In a small toy gearbox, a selector gear turns both ways. On each side of it sits one of these pinions, loose on the same 2 mm shaft. A knurl on the shaft, 2.08 mm over its crests, holds the selector, and one of the pinions is slid over it in assembly. Each pinion must take the drive in one direction only and click over in the other.

Datum: the selector's flat face, z away from it.

- The face carries three ramps, 0.7 mm high and 3.4 mm long, of which the top 0.5 mm is flat, between radii 2.3 and 4.2 mm. Their steep sides face clockwise, seen from the pinion.
- The pinion drives a wheel of module 0.5 and 20 degrees, profile shift -0.25. On one side the wheel has 36 teeth at 11.45 mm centres, from z = 3.5 to 6.7 mm. On the other it has 30 teeth at 10 mm, from 3.5 to 6.0 mm. Both need a 10-tooth pinion.
- A spring 3.4 mm across, 7.5 mm long when free and with 0.25 N/mm, rests on a seat at z = 12.3 mm and pushes the pinion home.

The highest torque is 22 mN m. Everything is greased. Yearly need: 200,000.

One piece has to be gear, ratchet and slider. I mould it in acetal, which runs well on steel and on its own kind when greased.

Three ramps match the selector's. At a mean radius of 3.25 mm, 22 mN m puts about 7 N on them, or 2.3 N each. They stand on a disc 9 mm across and 1.2 mm thick, since the pinion's teeth reach only 3.1 mm from the axis.

To click over, the pinion must lift 0.7 mm. The disc then ends at z = 2.6 mm, still 0.9 mm short of the wheel. The teeth run from 1.9 to 6.8 mm, so they cover the wheel's full width both home and lifted. A profile shift of +0.25 strengthens the ten small teeth and matches the wheels.

The total length of 6.8 mm leaves the spring 5.5 mm, so it pushes with 0.5 N. Clicking over then costs about 1 mN m. The 2.1 mm bore turns and slides freely, with a lead-in at each end. It passes the knurl with only 0.02 mm to spare, so it must not come out of the mould under 2.08 mm.

The model, in build123d:

```python
"""Coupler pinion. A pinion that the selector gear drives one way; the other way it rides up the ramps."""

import math
from build123d import *

PIN_DRAFT = 0.6


def polar(centre, distance, angle):
    """The point that lies so far from centre, at that angle from the x axis."""
    return centre[0] + distance * math.cos(math.radians(angle)), centre[1] + distance * math.sin(math.radians(angle))


MODULE, PRESSURE, SHIFT, THINNING = 0.5, 20, 0.25, 0.04
PINION = 10
FREE_BORE = 2.1
RAMPS = 3
RAMP_H = 0.7
RAMP_L = 3.4
RAMP_R = (2.3, 4.2)
COUPLER_D = 9
COUPLER_DISC = 1.2
COUPLER_L = 6.8


def tan(angle):
    return math.tan(math.radians(angle))


def pin(start, end, d, draft=PIN_DRAFT):
    """A round pin or hole, d across at its start and narrowing by the draft."""
    start, end = Vector(start), Vector(end)
    length, base = (end - start).length, Plane(start, z_dir=end - start)
    return Solid.make_cone(d / 2, d / 2 - length * tan(draft), length, base) if draft else Solid.make_cylinder(d / 2, length, base)


def hub(z0, z1, d, draft=PIN_DRAFT, centre=(0, 0)):
    return pin((*centre, z0), (*centre, z1), d, draft)


def turned(profile, plane=Plane.XY):
    """The solid of a profile of (radius, height) about the plane's normal."""
    return plane * Solid.revolve(Face(Wire.make_polygon([(r, 0, h) for r, h in profile])), 360, Axis.Z).rotate(Axis.Z, -90)


def gear_outline(teeth):
    shift = SHIFT if teeth == PINION else -SHIFT
    pitch, pressure = MODULE * teeth / 2, math.radians(PRESSURE)
    base, root, tip = pitch * math.cos(pressure), pitch + (shift - 1.25) * MODULE, pitch + (1 + shift) * MODULE
    involute = lambda angle: math.tan(angle) - angle
    middle = (MODULE * (math.pi / 2 + 2 * shift * math.tan(pressure)) - THINNING) / (2 * pitch) + involute(pressure)
    radii = [max(base, root), 0.65 * max(base, root) + 0.35 * tip, tip]
    flank = [(r, math.degrees(middle - involute(math.acos(min(base / r, 1))))) for r in radii]
    edges = []
    for k in range(teeth):
        point = lambda r, angle: polar((0, 0), r, angle + 360 * k / teeth)
        for way in (-1, 1):
            edges.append(Edge.make_three_point_arc(*[point(r, way * angle) for r, angle in flank]))
            if base > root + 0.01:
                edges.append(Edge.make_line(point(root, way * flank[0][1]), point(base, way * flank[0][1])))
        foot = root if base > root + 0.01 else radii[0]
        edges += [
            Edge.make_line(point(tip, -flank[2][1]), point(tip, flank[2][1])),
            Edge.make_line(point(foot, flank[0][1]), point(foot, 360 / teeth - flank[0][1])),
        ]
    return Face(Wire(edges))


def teeth(count, z0, z1):
    return Solid.extrude(Plane.XY.offset(z0) * gear_outline(count), (0, 0, z1 - z0))


def bore(z0, z1, d):
    """A bore with a lead-in at each end."""
    return turned([(0, z0), (d / 2 + 0.25, z0), (d / 2, z0 + 0.3), (d / 2, z1 - 0.3), (d / 2 + 0.25, z1), (0, z1)])


def ramps(z):
    """Ramp teeth standing on z; their steep sides face clockwise."""
    profile = Wire.make_polygon([(RAMP_R[0], y, z + h) for y, h in ((0, 0), (RAMP_L, 0), (0.5, RAMP_H), (0, RAMP_H))])
    wedge = Solid.extrude(Face(profile), (RAMP_R[1] - RAMP_R[0], 0, 0))
    wedge &= hub(z - 1, z + 1, COUPLER_D - 0.2, 0)
    return [wedge.rotate(Axis.Z, 360 * k / RAMPS) for k in range(RAMPS)]


with BuildPart() as coupler:
    add([hub(RAMP_H, RAMP_H + COUPLER_DISC, COUPLER_D, 0), teeth(PINION, RAMP_H + COUPLER_DISC, COUPLER_L)])
    add([ramp.rotate(Axis.X, 180) for ramp in ramps(-RAMP_H)])
    add(bore(RAMP_H, COUPLER_L, FREE_BORE), mode=Mode.SUBTRACT)

result = coupler.part
```
